One part on the handle shaft of a small lift has to brake the handle and stop it at both ends of a 190 degree swing.

Distances are from the shaft's axis, and along it from the middle of the space.
- Space: 14.2 mm between two bush flanges, 12 mm free to each side, 9.7 mm free above.
- Stop: a slot 7 mm wide, centred at -4 mm along the shaft, reaches 21 mm to each side. Its flat roof is 6 mm above the axis, from 12 mm outward. The swing passes below, where 19 mm is free.
- Brake: two 5 mm round pads press from both sides at +4 mm along the shaft, one always with 55 N, the other with up to 315 N. Friction is about 0.25. The 55 N pad alone must hold 118 N mm.
- Shaft: 6.31 mm, with a 3.55 mm cross hole at -2.5 mm, upright at the swing's start and reached from below.
- A hard hand gives 3 N m at the stops.
- 60 a year, clean room.

Braking wants a drum and stopping wants an arm. I mill both from one piece of 304, with drum and bore in the same set-up so the drum runs true under the pads.

The pad must hold 118 N mm, which takes a radius of 118 / (55 x 0.25) = 8.6 mm; the drum gets 9 mm. The space allows 9.7 mm. It is 14 mm long, with 0.2 mm of end play.

The arm is 6 mm thick and sits at the end of the drum away from the pads. It reaches 16 mm, so about 3.5 mm of it lands on the slot's roof at the swing's start. At 3 N m that is 218 N on 21 mm², or 10 MPa. One flank is level and the other is tilted 10 degrees, so each lands flat at its end of the 190 degree swing. The tilted flank is shorter and only 2.8 mm of it lands, so the stop at the swing's end bears more: 224 N on 17 mm², or 13 MPa. A 5.5 mm radius strengthens the arm's root.

A 6-32 screw passes through the shaft and threads into the drum's far side. Its head is sunk, and the hole lies 0.9 mm clear of the pads' track.

The part in CadQuery (millimetres):

```python
"""Stop dog. The pads bear on its drum. One flank of the arm lands flat in the block at each end of the handle's swing."""

from math import cos, radians, sin, tan
import cadquery as cq

NO_6 = (3.5, 0.794, 2.7)  # 6-32 UNC
COUNTERBORE = 6.2
CORNER_R = 0.5
SWING = 190  # ends past top dead centre, so that the load holds the handle
BORE_D = 6.35
DRUM_D = 18
DOG_L = 14
DOG_Y = -4
ARM_W, ARM_T, ARM_REACH, ARM_R = 12, 6, 16, 5.5
DOG_SCREW_Y, DOG_SCREW_SEAT, DOG_HOLE = -6.5, 5, 3.55  # a close-fitting screw through dog and shaft
OVER = radians(SWING - 180)

r = ARM_W / 2
profile = (
    cq.Sketch()
    .polygon([
        (r * sin(OVER), -r * cos(OVER)),
        (ARM_REACH, ARM_REACH * tan(OVER) - r / cos(OVER)),
        (ARM_REACH, r),
        (0, r),
        (r * sin(OVER), -r * cos(OVER)),
    ])
    .vertices(">X")
    .fillet(CORNER_R)
)
front = cq.Workplane("XZ", origin=(0, -DOG_L / 2, 0))
arm = front.placeSketch(profile).extrude(-ARM_T)

dog = (
    cq.Workplane("ZX", origin=(0, -DOG_L / 2, 0))
    .circle(DRUM_D / 2)
    .extrude(DOG_L)
    .union(arm)
    .edges("|Y")
    .edges(cq.selectors.BoxSelector((r, -DOG_L, -DRUM_D), (DRUM_D / 2 - 1, DOG_L, DRUM_D)))
    .fillet(ARM_R)
)
dog = dog.copyWorkplane(front).hole(BORE_D)

# the screw goes in from below the drum
below = cq.Workplane("YX", origin=(0, DOG_SCREW_Y - DOG_Y, -DRUM_D))
dog = dog.copyWorkplane(below).cboreHole(DOG_HOLE, COUNTERBORE, DRUM_D - DOG_SCREW_SEAT, DRUM_D)
dog = dog.copyWorkplane(below).hole(NO_6[0], 2 * DRUM_D)

result = dog
```
